On the knurled 1.5 mm shaft of a small DC motor sits the pinion that starts a servo's gear train. It drives a steel wheel of 45 teeth, module 0.3, 20°, profile shift −0.4, at 8.25 mm centres and a ratio of 4.5; the wheel lies from 1.75 to 2.75 mm above the motor's face and can rise by 0.25. The motor's pilot stands 0.7 mm high, a fixed roof lies 3.35 mm above the face, and a bore of 4.2 mm surrounds the pinion. It turns at up to 17,000 rpm in grease and passes 13 mN·m at stall; 100,000 a year are wanted.

Ratio and centres leave 10 teeth. Unshifted, so few would be undercut, so I shift the profile by +0.4, which matches the wheel. The root circle grows from 2.25 to 2.49 mm and leaves 0.52 of metal round the bore.

The load is light: 13 / 1.5 = 8.7 N on a 1 mm face. With a form factor near 4 that is about 115 MPa at the roots, which brass C360 bears easily. Brass also lets the shaft's knurl bite into a plain 1.45 mm drilled bore, with no key or glue.

The pinion is turned and drilled on the bar, then hobbed. It is 2 mm long, twice the wheel's face, for grip on the shaft. From 1.1 to 3.1 mm above the motor it clears pilot and roof, and covers the meshing wheel through all its end play.

CAD program (build123d, mm):

```python
"""Motor pinion. Origin: the middle of its lower end, 1.1 mm above the motor's face."""

import math
from build123d import *

STAGES = [(0.3, 10, 45, 1), (0.3, 11, 44, 1.5), (0.3, 11, 44, 2.2), (0.4, 11, 41, 4)]
MODULE, PINION_TEETH, WHEEL_TEETH, FACE = zip(*STAGES)
PRESSURE_ANGLE, SHIFT = 20, 0.4  # pinions are shifted out, wheels in
PINION_THINNED = 0.015
MOTOR_PINION_L, MOTOR_PINION_BORE = 2, 1.45


def discs(d, z, places=((0, 0),)):
    """Circles at height z."""
    with BuildSketch(Plane.XY.offset(z)) as outline:
        with Locations(*places):
            Circle(d / 2)
    return outline.sketch


def polar(radius, angle):
    return radius * math.cos(angle), radius * math.sin(angle)


def tip_d(module, teeth, shift):
    return module * (teeth + 2 + 2 * shift)


def root_d(module, teeth, shift):
    return module * (teeth - 2.5 + 2 * shift)


def toothed(module, teeth, shift, z=0, thinned=PINION_THINNED, inner=None, outer=None, root_r=0):
    """An involute outline with a tooth on +X, between the diameters inner and outer; root_r rounds its roots."""
    alpha = math.radians(PRESSURE_ANGLE)
    base = module * teeth / 2 * math.cos(alpha)
    low, high = (inner or root_d(module, teeth, shift)) / 2, (outer or tip_d(module, teeth, shift)) / 2
    start, pitch = max(low + root_r, base), 2 * math.pi / teeth

    def half(r):
        roll = math.acos(base / max(r, base))
        return (math.pi / 2 + 2 * shift * math.tan(alpha) - thinned / module) / teeth + math.tan(alpha) - alpha - math.tan(roll) + roll

    edges = []
    for k in range(teeth):
        for side in (-1, 1):
            flank = [polar(r, k * pitch + side * half(r)) for r in (start, (start + high) / 2, high)]
            edges.append(Edge.make_three_point_arc(*flank))
            if low < start:
                edges.append(Edge.make_line(polar(low, k * pitch + side * half(low)), flank[0]))
        edges.append(Edge.make_three_point_arc(*(polar(high, k * pitch + s * half(high)) for s in (-1, 0, 1))))
        edges.append(Edge.make_three_point_arc(*(polar(low, k * pitch + a) for a in (half(low), pitch / 2, pitch - half(low)))))
    with BuildSketch(Plane.XY.offset(z)) as outline:
        make_face(edges)
        if root_r:
            fillet([v for v in outline.vertices() if math.hypot(v.X, v.Y) < low + 0.01], root_r)
    return outline.sketch


with BuildPart() as gear:
    extrude(toothed(MODULE[0], PINION_TEETH[0], SHIFT), MOTOR_PINION_L)
    extrude(discs(MOTOR_PINION_BORE, 0), MOTOR_PINION_L, mode=Mode.SUBTRACT)

result = gear.part
```
